At the closed end of a robot wrist's worm gear, a cover must hold the worm's bearing in place and keep grease in and rain out. The aluminium case has a flat end face, 37 x 86 mm, with a 34.98 mm bore in it; the outer face of a 17 x 35 x 10 angular contact bearing lies 4 mm below that face, its inner ring is 23 mm across, and the worm ends level with it. A 25 x 34.8 mm shim, about 0.5 mm thick and picked at assembly, goes in front of the outer ring, four M4 threads lie 24 x 58 mm apart about the bore, and the worm can push outward with 3.4 kN. We build 20 a year.

The cover has to press on the outer ring alone. I mill it from plate, spigot first, as a 36 x 74 mm flange, 5 mm thick, with a 34.92 mm spigot.

The spigot is 3.5 mm long: 4 mm to the bearing less 0.5 mm of shim, so the shim alone sets the preload. Its middle is sunk by 2 mm over 27 mm diameter, which keeps it clear of the turning inner ring and the worm's end.

The thrust of 3.4 kN bends the flange between the two rows of screws. Half of it at 11.5 mm, from a screw row to the spigot's edge, makes 20 Nm, or about 130 MPa in a section 36 wide and 5 thick. In 7075 that is under a third of the yield strength, so the flange can stay thin. Each M4 screw carries 850 N. The holes are countersunk, and there is no opening for the shaft. Dry, the joint still wouldn't seal: beside the bore the 36 mm wide flange covers at most 0.5 mm of the case's face, so grease could creep out there and rain in. On assembly a thin film of liquid sealant must go on the flange's underside and round the spigot's root, but not on the spigot's end. The screws squeeze it out until the flange seats on metal, so the shim still sets the preload.

The part in build123d (millimetres):

```python
"""Worm cap."""

import math
from functools import cache
from build123d import *

UP = (0, 0, 1)
CLEAR = {3: 3.4, 4: 4.5, 5: 5.5, 6: 6.6, 8: 9, 10: 11}  # ISO 273 clearance holes
RUN = 0.06


def polar(r, angle, centre=(0, 0)):
    return centre[0] + r * math.cos(math.radians(angle)), centre[1] + r * math.sin(math.radians(angle))


def grid(us, vs):
    return [(u, v) for u in us for v in vs]


def pair(v, middle=0):
    return middle - v, middle + v


def heading(a, b):
    return math.degrees(math.atan2(b[1] - a[1], b[0] - a[0]))


WORM_BEARING = (17, 35, 10)
WORM_SPAN = 30
WORM_SHIM = (25, 34.8, 0.5)  # DIN 988, picked on assembly to preload the worm's bearings lightly
CASE_X = 44
CASE_FLANGE = (18, 37)
CASE_END_BOLTS = grid(pair(12), pair(29))


def outline(points, plane=Plane.XY):
    """A face through points (u, v), or (u, v, corner radius)."""
    area = sum(a[0] * b[1] - a[1] * b[0] for a, b in zip(points, points[1:] + points[:1]))
    with BuildSketch(plane) as sketch:
        Polygon(*[p[:2] for p in (points if area > 0 else points[::-1])], align=None)
        for u, v, radius in (p for p in points if len(p) > 2):
            fillet(sketch.vertices().sort_by_distance((u, v, 0))[0], radius)
    return sketch.sketch


def rectangle(us, vs, radius=0, plane=Plane.XY):
    corners = [(us[0], vs[0]), (us[1], vs[0]), (us[1], vs[1]), (us[0], vs[1])]
    return outline([(*c, radius) if radius else c for c in corners], plane)


def section(*points):
    """Half section of a round piece through points (diameter, z), or (diameter, z, chamfer)."""
    flat, corners = [(p[0] / 2, p[1]) for p in points], []
    for k, p in enumerate(points):
        beside = (flat[k - 1], flat[(k + 1) % len(flat)])
        corners += [polar(p[2], heading(flat[k], q), flat[k]) for q in beside] if len(p) > 2 else [flat[k]]
    return outline(corners, Plane.XZ)


def on(z, points):
    return [(u, v, z) for u, v in points]


def facing(point, out):
    """A place at the point whose +Z looks along out."""
    return Plane(point, z_dir=out).location


def drill(d, depth, points, out=UP):
    """Holes from a face that looks along out."""
    with Locations(*[facing(p, out) for p in points]):
        Cylinder(d / 2, depth, align=(Align.CENTER, Align.CENTER, Align.MAX), mode=Mode.SUBTRACT)


def countersink(m, depth, points, out=UP, tapped=False):
    """Holes for ISO 10642 heads: clearance holes, or tapped ones."""
    drill(m if tapped else CLEAR[m], depth, points, out)
    with Locations(*[facing(p, out) for p in points]):
        Cone(m / 2, 1.12 * m, 0.62 * m, align=(Align.CENTER, Align.CENTER, Align.MAX), mode=Mode.SUBTRACT)


WORM_SEAT = 34.98
WORM_PILOT = CASE_X - WORM_SPAN - WORM_BEARING[2]
CAP_SPIGOT = WORM_PILOT - WORM_SHIM[2]


@cache
def make_worm_cap():
    """Preloads the worm's bearings through a shim"""
    with BuildPart() as p:
        extrude(rectangle(*map(pair, CASE_FLANGE), 6), 5)
        revolve(section((0, 0), (WORM_SEAT - RUN, 0), (WORM_SEAT - RUN, -CAP_SPIGOT), (27, -CAP_SPIGOT),
                        (27, 2 - CAP_SPIGOT), (0, 2 - CAP_SPIGOT)), Axis.Z)
        countersink(4, 5, on(5, CASE_END_BOLTS))
    return p.part


result = make_worm_cap()
```
